The pinion that drives a servo's output wheel is the hardest-worked of its train. It turns on a fixed, hardened 1.4 mm pin.

Heights start at the top of the gear below it on the same pin; a brass thrust face closes the space at 5.7 mm, and the pinion should float between them. A steel wheel is pressed on its lower part: 2 mm thick, bore 2.5 mm (+0.017/0), standing from 0.15 to 2.15 mm. The output wheel, on an axis 5.5 mm away, stands from 2.55 to 5.55 mm: 26 teeth, module 0.3, 20 degrees, shift -0.15, tip 8.3 mm. The ratio is 2.6.

At stall it passes 0.18 N m, and the output teeth push with 123 N; a third of that lasts. Speed is up to about 270 rpm, greased. The bore is too small to grind and must run freely with the wheel on. Allow for 100,000 a year.

With 123 N on 3 mm of face, the flanks see about 1,860 MPa at stall and 1,080 MPa at the lasting load. That calls for case-hardened 16MnCr5. It is turned, broached, hobbed, hardened, and its seat ground.

The ratio asks for 10 teeth. A shift of +0.5 avoids undercut and gives roots of 2.55 mm, which leaves 0.56 mm of steel over the bore. The teeth are 3.5 mm long and overlap the output wheel at both ends, so float hardly shortens the contact.

The wheel's seat is 2.53 mm, a press of up to 0.03 mm. It lies just under the tooth roots, so the hob can run out over it, and the teeth's ends make the shoulder. It is 2.1 mm long, so its end stands 0.1 mm proud of the wheel.

The bore is 1.43 mm. The 0.03 mm of play leaves room for it to close under the press. The overall length of 5.6 mm leaves 0.1 mm of float.

The part in build123d (millimetres):

```python
"""Fourth pinion. Its lower end is at z = 0, which is 0.05 mm above the brief's zero when it floats midway."""

import math
from collections import namedtuple
from build123d import *

EDGE = 0.1
MODULE, PRESSURE_ANGLE = 0.3, 20  # as the output wheel's
Teeth = namedtuple("Teeth", "count shift tip backlash")
BACKLASH = 0.006  # off this pinion's teeth; the wheels' teeth are thinned more
WHEEL_TEETH = Teeth(26, -0.5, 8.15, 0.02)
LAST_TEETH = Teeth(10, 0.5, 3.85, BACKLASH)
OUTPUT_X = 8.6
LAST_CENTRES = 5.5
Pin = namedtuple("Pin", "x d z length")
PIN_B = Pin(OUTPUT_X - LAST_CENTRES, 1.4, 18.4, 15)
BORE_PLAY = 0.03
OUTPUT_WHEEL_Z, OUTPUT_FACE = 28.2, 3.0
FACES = (0.8, 1.0, 1.0, 2.0)
LAST_SEAT_D = 2.5
WHEEL_GAP = 0.4
SEAT_PROUD = 0.1
SEAT_PRESS = 0.03
GEAR_ZS = [OUTPUT_WHEEL_Z - SEAT_PROUD - sum(face + WHEEL_GAP for face in FACES[k:]) for k in range(4)]
Gear = namedtuple("Gear", "pin z top face seat wheel pinion")
FOURTH = Gear(PIN_B, GEAR_ZS[3], OUTPUT_WHEEL_Z + OUTPUT_FACE + SEAT_PROUD, FACES[3], LAST_SEAT_D, WHEEL_TEETH, LAST_TEETH)
UP = (Align.CENTER, Align.CENTER, Align.MIN)


def level(z):
    return Plane.XY.offset(z)


def polar(r, angle):
    return r * math.cos(angle), r * math.sin(angle)


def toothed(teeth):
    """An involute gear's outline, with a tooth on +x."""
    pressure = math.radians(PRESSURE_ANGLE)
    base, root, tip = MODULE * teeth.count * math.cos(pressure) / 2, MODULE * (teeth.count / 2 - 1.25 + teeth.shift), teeth.tip / 2
    thickness = MODULE * (math.pi / 2 + 2 * teeth.shift * math.tan(pressure)) - teeth.backlash
    pitch, start = 2 * math.pi / teeth.count, max(base, root)

    def half_angle(r):
        roll = math.acos(min(base / r, 1))
        return thickness / (MODULE * teeth.count) + math.tan(pressure) - pressure - math.tan(roll) + roll

    radii = [start + (tip - start) * (k / 4) ** 1.5 for k in range(5)]
    with BuildSketch() as outline:
        with BuildLine():
            for k in range(teeth.count):
                middle = k * pitch
                for side in (-1, 1):
                    Spline(*[polar(r, middle + side * half_angle(r)) for r in radii])
                    if root < start:
                        Line(*[polar(r, middle + side * half_angle(start)) for r in (root, start)])
                ThreePointArc(*[polar(tip, middle + side * half_angle(tip)) for side in (-1, 0, 1)])
                ThreePointArc(*[polar(root, middle + a) for a in (half_angle(start), pitch / 2, pitch - half_angle(start))])
        make_face()
    return outline.sketch


gear = FOURTH

# Case-hardened, with the wheel's seat ground. The bore is too small to grind, so it is sized by a broach before hardening
# Its play leaves room for the bore to close under the pressed-on wheel
shoulder = SEAT_PROUD + gear.face
with BuildPart() as part:
    Cylinder((gear.seat + SEAT_PRESS) / 2, shoulder, align=UP)
    chamfer(part.edges().group_by(Axis.Z)[0], EDGE)
    with BuildSketch(level(shoulder)):
        add(toothed(gear.pinion))
    extrude(amount=gear.top - gear.z - shoulder)
    Hole((gear.pin.d + BORE_PLAY) / 2)

result = part.part
```
